A cart's control cabinet, about 30 kg, draws out 500 mm to the rear on two ball slides, and each slide needs a mounting on the welded frame. Datum is the main beam's underside. The beam's bottom flange is 25 mm thick, and its inner edge stands 16 mm from the slide's back. The slide is 53 mm high and 500 mm long, with its middle line 35 mm up and M5 screws 60, 260 and 460 mm from its outer end. The beam stops 65 mm short of that end. Welded frames vary by 1.5 mm either way, yet the slides must run parallel. Annual need: 200.

The first screw falls 5 mm beyond the end of the beam, so the slide cannot be screwed to the flange directly, and the flange is too low for it anyway. A flat bar welded to the flange's edge solves both.

It is S235, 50 mm high, so it backs nearly the whole slide and overlaps the flange's edge by 15 mm for the weld. Its 480 mm length carries it 55 mm past the beam. The load is light: 147 N on each slide, about 300 mm beyond the outer screw, shears the innermost one, 400 mm further in, with some 110 N upward, and the outer one with 147 + 110 = 257 N downward.

The 14 mm thickness is the real choice. It leaves 2 mm of the 16 mm gap for shims, which take up the frame's 1.5 mm either way. Three M5 threads in the bar match the slide. The piece is sawn and tapped.

CAD program (OpenSCAD, mm):

```openscad
// Slide bearer. The origin is the bar's middle, 35 above the main beam's underside; X points up and Z to the rear, toward the slide's outer end.

$fn = 96;

BEAM_X = 335;
FLANGE_W = 100;
BOX = [500, 440, 190];
SLIDE_L = 500;
SLIDE_W = 19;
SLIDE_X = BOX[0] / 2 + SLIDE_W;
CABINET_SCREWS = [60, 260, 460];
SHIM = [40, 60, 0.5];
SHIMS = 4;
SLIDE_BEARER_X = SLIDE_X + SHIMS * SHIM[2];
SLIDE_BEARER = [50, BEAM_X - FLANGE_W / 2 - SLIDE_BEARER_X, 480];
eps = 0.01;

// A bar along Z, w along X and h along Y; holes [x, z] go through h.
module flat_bar(w, h, length, holes = [], d = 0) {
    difference() {
        cube([w, h, length], center = true);
        for (p = holes)
            translate([p[0], 0, p[1]])
                rotate([90, 0, 0])
                    cylinder(d = d, h = h + 2 * eps, center = true);
    }
}

slide_bearer_holes = [for (back = CABINET_SCREWS) [0, SLIDE_L / 2 - back]];

flat_bar(SLIDE_BEARER[0], SLIDE_BEARER[1], SLIDE_BEARER[2], slide_bearer_holes, 5);
```
